The fixed core of a drone's winch hangs from a plate by four M4 screws on a 60 mm circle; one is made a year. Depths count down from that plate's underside. A gear motor, 42 mm across, stands inside with its face at 78.5 mm, held by four M4 on a 35 mm circle round a 25 mm pilot; its 5 mm lead, with the plug already on, leaves sideways at 10.5 mm, in a rubber sleeve for a 10 mm hole. A drum turns outside on two 50 x 65 x 7 mm bearings, at 24.5 to 31.5 and 72.5 to 79.5 mm, whose inner rings are 55 mm across. The drum's top, with a 61 mm opening, lies at 22.5 mm. The line pulls sideways at 33 mm with up to 390 N, which twists the drive with 19 N m if the drum holds still. Rotors blow sand about.

Motor and drum must share one axis, so I turn the carrier from a single piece of 6061-T6. The bore is 43 mm, half a millimetre clear of the motor all round, and ends in a 3 mm floor for its screws and pilot.

Both bearings sit on one 49.98 mm journal, turned in one pass so that they line up. The wall there is 3.5 mm, or 2.9 in the ring grooves, and 390 N hardly stresses it. A 54 mm shoulder touches only the inner ring. A snap ring in a groove below holds the upper bearing; a second groove leaves the lower one 0.4 mm to float.

The neck above is 75 mm across. That gives the M4 threads more than 5 mm of metal on each side and covers the drum's opening, with 1 mm of gap. The gap won't stop sand, so the bearings need their own seals.

A 10 mm side hole opens upward into a 6 mm slot, so the motor drops in with its lead and plug on.

The model, in FreeCAD:

```python
"""Carrier. The fixed neck of the winch: the drum runs on its outside, the gear motor stands in it.

z points up, and the underside of the plate that it hangs from lies at z = -40.5.
"""

import math
import FreeCAD as App
import Part
from FreeCAD import Vector

M4_CLEAR = 4.3
PITCH = {3: 0.5, 4: 0.7, 5: 0.8}
TAP_RUN_OUT = 2  # core hole beyond a blind thread
THICK = 3
HUB_T = 2.5
LEAD_IN = 0.5
CLAMP_H = 15
HUB_TOP = CLAMP_H + HUB_T
STANDOFF_L = 20
WINCH_TOP = -HUB_TOP - STANDOFF_L - THICK
NECK_D, NECK_END, NECK_PCD, CARRIER_BORE, CARRIER_END, GEAR_Z, WINCH_LEAD_Z = 75, -62, 60, 43, -122, -119, -51
BEARING_D = 50
BEARING_B = 7
BEARING_ZS = (-72, -120)
SHOULDER_D = 54
JOURNAL_D = BEARING_D - 0.02
WINCH_LEAD_HOLE = 10
WINCH_LEAD_SLOT = 6
RING_GROOVE = 48.8
RING_SLOT = 1.6
RING_FLOAT = 0.4
GEAR_PCD = 35
GEAR_PILOT = 25
sin, cos = lambda a: math.sin(math.radians(a)), lambda a: math.cos(math.radians(a))


def section(*points):
    """A half section through (radius, z) points, to be revolved about Z."""
    return Part.Face(Part.makePolygon([Vector(r, 0, z) for r, z in points + points[:1]]))


def ring(pcd, count, start=0, x=0, y=0):
    return [(x + pcd / 2 * cos(start + 360 * k / count), y + pcd / 2 * sin(start + 360 * k / count)) for k in range(count)]


RING_ZS = (BEARING_ZS[0] - RING_SLOT, BEARING_ZS[1] + BEARING_B + RING_FLOAT)  # lower flanks of the two grooves; the upper bearing locates, the lower one floats
CARRIER_OUTSIDE = [(JOURNAL_D / 2 - LEAD_IN, CARRIER_END), (JOURNAL_D / 2, CARRIER_END + LEAD_IN), (JOURNAL_D / 2, BEARING_ZS[0] + BEARING_B), (SHOULDER_D / 2, BEARING_ZS[0] + BEARING_B),
                   (SHOULDER_D / 2, NECK_END), (NECK_D / 2 - LEAD_IN, NECK_END), (NECK_D / 2, NECK_END + LEAD_IN)]
CARRIER_INSIDE = [(CARRIER_BORE / 2 + LEAD_IN, WINCH_TOP), (CARRIER_BORE / 2, WINCH_TOP - LEAD_IN), (CARRIER_BORE / 2, GEAR_Z), (GEAR_PILOT / 2, GEAR_Z), (GEAR_PILOT / 2, CARRIER_END)]

carrier = section(*CARRIER_OUTSIDE, (NECK_D / 2, WINCH_TOP - LEAD_IN), (NECK_D / 2 - LEAD_IN, WINCH_TOP), *CARRIER_INSIDE).revolve(Vector(0, 0, 0), Vector(0, 0, 1), 360)

for z in RING_ZS:
    groove = Part.makeCylinder(BEARING_D, RING_SLOT, Vector(0, 0, z))
    carrier = carrier.cut(groove.cut(Part.makeCylinder(RING_GROOVE / 2, RING_SLOT, Vector(0, 0, z))))

for x, y in ring(NECK_PCD, 4, 45):
    top = Vector(x, y, WINCH_TOP)
    carrier = carrier.cut(Part.makeCylinder(4 / 2, 9, top, Vector(0, 0, -1)))
    carrier = carrier.cut(Part.makeCylinder((4 - PITCH[4]) / 2, 9 + TAP_RUN_OUT, top, Vector(0, 0, -1)))

for x, y in ring(GEAR_PCD, 4, 45):
    carrier = carrier.cut(Part.makeCylinder(M4_CLEAR / 2, GEAR_Z - CARRIER_END, Vector(x, y, CARRIER_END)))

carrier = carrier.cut(Part.makeCylinder(WINCH_LEAD_HOLE / 2, (NECK_D - CARRIER_BORE) / 2 + 1, Vector(-NECK_D / 2, 0, WINCH_LEAD_Z), Vector(1, 0, 0)))
carrier = carrier.cut(Part.makeBox(NECK_D, WINCH_LEAD_SLOT, WINCH_TOP - WINCH_LEAD_Z, Vector(-NECK_D, -WINCH_LEAD_SLOT / 2, WINCH_LEAD_Z)))

result = carrier.removeSplitter()
Part.show(result)
```
